This is the sheet for the stator core of a small three-phase generator that measures a motor's speed. Sixteen sheets make a core 8 mm long.

The core sits in an aluminium seat of 60 mm diameter and is centred by it. Inside it turns a six-pole magnet ring, 35 mm outside, at up to 3000 rpm; they must never touch. Each phase has 180 turns of 0.3 mm enamelled wire, laid in by hand from the bore. The output voltage should be even from phase to phase, and the core should add little drag or heat. Volume: 32,000 sheets a year.

Six poles at 3000 rpm reverse the field 300 times a second, so the core is made of 0.5 mm insulated electrical steel. A progressive die suits 32,000 sheets with this many slots.

Eighteen slots give one for each phase under each pole, so all three phases see the same iron. Each slot holds 60 wires. At about 0.35 mm over the enamel they take 7.4 mm² by the square of their diameter, out of the 19.6 mm² of a 5 mm round hole, which leaves room for winding by hand. The mouth is 1.5 wide, so the wire drops in from the bore.

The slots are centred 22.5 from the axis. Teeth are 2.8 wide at their narrowest, and 5 mm of iron stays behind the slots. The bore is 36 mm, 0.5 clear of the magnet all round. The outside is 59.94, which leaves a thin film for adhesive in the seat.

CAD program (FreeCAD, mm):

```python
"""Tacho lamination."""

import math

import FreeCAD as App
import Part
from FreeCAD import Vector

GLUE_GAP = 0.06
TACHO_STATOR_D = 60
TACHO_BORE = 36
TACHO_SHEET = 0.5
TACHO_SLOTS, TACHO_SLOT_AT, TACHO_SLOT_D, TACHO_MOUTH = 18, 22.5, 5, 1.5


def tacho_slot_punch():
    r = TACHO_SLOT_D / 2
    y = TACHO_MOUTH / 2
    x_inner = TACHO_BORE / 2 - 1
    x_mouth = TACHO_SLOT_AT - math.sqrt(r**2 - y**2)
    a, b = Vector(x_inner, -y, 0), Vector(x_mouth, -y, 0)
    c, d = Vector(x_mouth, y, 0), Vector(x_inner, y, 0)
    profile = Part.Wire([
        Part.LineSegment(a, b).toShape(),
        Part.Arc(b, Vector(TACHO_SLOT_AT + r, 0, 0), c).toShape(),
        Part.LineSegment(c, d).toShape(),
        Part.LineSegment(d, a).toShape(),
    ])
    return Part.Face(profile).extrude(Vector(0, 0, TACHO_SHEET))


punch = tacho_slot_punch()
lamination = Part.makeCylinder((TACHO_STATOR_D - GLUE_GAP) / 2, TACHO_SHEET)
lamination = lamination.cut(Part.makeCylinder(TACHO_BORE / 2, TACHO_SHEET))
lamination = lamination.cut([
    punch.rotated(Vector(0, 0, 0), Vector(0, 0, 1), i * 360 / TACHO_SLOTS)
    for i in range(TACHO_SLOTS)
])

result = lamination
Part.show(result)
```
